- Passes the push of a setting screw to the main spring of a gas regulator, and keeps the two in line.
- Spring: 30 mm outside, 22 mm inside, 4 mm wire, ground end. Take that end as z = 0, with the spring below.
- Screw: M8, coming down the same axis, with a flat end 6.2 mm across.
- Load: 485 N in service, 650 N with the screw fully in and the diaphragm lifted.
- The bonnet around it is 33 mm across inside and closes 9.8 mm above the spring's end.
- Dry air, -10 to 50 °C, vented to outside.
- 10,000 a year.

A pressed steel dish does both jobs in one piece. I blank it from 2.5 mm DC01 sheet, form a dimple in the middle and zinc plate it. Turning it from bar would waste metal on a part with no tight fits.

The 30 mm rim covers the whole spring end and leaves 1.5 mm a side to the bonnet. The dimple goes 2 mm down into the spring. Its flank runs out into the rim at about 22 mm, the bore of the coil, so it keeps the spring roughly centred. From above, the same dimple is a pocket with a flat floor 10.6 mm across, which leaves the screw's end 2.2 mm a side. The rim meets the bonnet before that, so it is the bonnet that keeps the dish within 1.5 mm of the screw's axis.

Taken as a flat plate, 650 N gives 3F/(2πt²) × (1 + 1.3 ln(13/3.1)), about 140 MPa, under the sheet's usual yield of some 200 MPa. The bends are rounded by 2.5 mm inside and 5 mm outside, which suits forming at one thickness.

The model, in CadQuery:

```python
"""Spring button."""

import cadquery as cq

DISH_D, DISH_T, DISH_DEPTH, DISH_FLOOR_D, DISH_MOUTH_D = 30, 2.5, 2, 13, 21


def rims(*diameters):
    """A filter for the round edges of the given diameters."""
    return lambda e: e.geomType() == "CIRCLE" and any(
        abs(2 * e.radius() - d) < 0.01 for d in diameters
    )


result = (
    cq.Workplane("XZ")
    .polyline([
        (0, -DISH_DEPTH),
        (DISH_FLOOR_D / 2, -DISH_DEPTH),
        (DISH_MOUTH_D / 2, 0),
        (DISH_D / 2, 0),
        (DISH_D / 2, DISH_T),
        ((DISH_MOUTH_D - DISH_T / 2) / 2, DISH_T),
        ((DISH_FLOOR_D - DISH_T / 2) / 2, DISH_T - DISH_DEPTH),
        (0, DISH_T - DISH_DEPTH),
    ])
    .close()
    .revolve(360, (0, 0), (0, 1))
    .edges().filter(rims(DISH_MOUTH_D, DISH_FLOOR_D - DISH_T / 2))
    .fillet(DISH_T)
    .edges().filter(rims(DISH_FLOOR_D, DISH_MOUTH_D - DISH_T / 2))
    .fillet(2 * DISH_T)
)
```
